A mower's front wheel turns on this axle in wet grass and grit. It passes through 8.2 mm holes in two fork legs, each 2.5 mm thick, with outer faces 50 mm apart; the plastic wheel between them has a bore that is narrowest, 8.2 mm, at its middle. At worst the whole 15 kg machine rests on one wheel, 150 N, and the axle must come out with hand tools; the line stocks 0.9 mm E-clips for a 7 mm groove. We need 40,000 a year.

With the bore narrowest at the middle, the load acts there. Between leg centres 47.5 mm apart the bending moment is 150 × 47.5 / 4 = 1,780 Nmm, and an 8 mm round sees 35 MPa. Stainless 304 carries that easily and doesn't rust in the bore.

At 40,000 a year the axle is headed from wire in one blow, which wastes far less steel than turning the head from bar. The head is 13 mm across and 2.6 mm high, so it can't pass the leg.

A stocked E-clip holds the far end, in a rolled groove. It begins 50.2 mm from the head, which leaves 0.2 mm beyond the fork so that the clip goes on without force. It is 0.95 mm wide for the 0.9 mm clip.

Almost 3 mm of shank stays beyond the groove to back the clip, with a chamfer that leads the axle through fork and wheel.

CAD program (build123d, mm):

```python
"""Caster axle."""

from build123d import *

CASTER_WIDTH = 41
FORK_T = 2.5
FORK_GAP = CASTER_WIDTH + 4


def side_view(profile):
    """A polygon in the XZ plane; a third number in a point is the radius of that corner."""
    with BuildSketch(Plane.XZ) as s:
        Polygon(*(point[:2] for point in profile), align=None)
        for x, z, radius in (point for point in profile if any(point[2:])):
            fillet(s.vertices().sort_by_distance((x, z))[0], radius)
    return s.sketch


def turned(*profile):
    """A solid of revolution about Z through (radius, height) points."""
    with BuildPart() as p:
        revolve(side_view(profile), Axis.Z)
    return p.part


CLIP_GROOVE = (7, 0.95)
FORK_OUT = FORK_GAP / 2 + FORK_T
AXLE_GRIP, AXLE_END, AXLE_HEAD = 2 * FORK_OUT + 0.2, -2 * FORK_OUT - 4, (13, 2.6)

r, end, groove = 4, AXLE_END, CLIP_GROOVE[0] / 2

result = turned((0, AXLE_HEAD[1]), (AXLE_HEAD[0] / 2 - 0.6, AXLE_HEAD[1]), (AXLE_HEAD[0] / 2, AXLE_HEAD[1] - 0.6), (AXLE_HEAD[0] / 2, 0), (r, 0), (r, -AXLE_GRIP),
              (groove, -AXLE_GRIP), (groove, -AXLE_GRIP - CLIP_GROOVE[1]), (r, -AXLE_GRIP - CLIP_GROOVE[1]), (r, end + 0.6), (r - 0.6, end), (0, end))
```
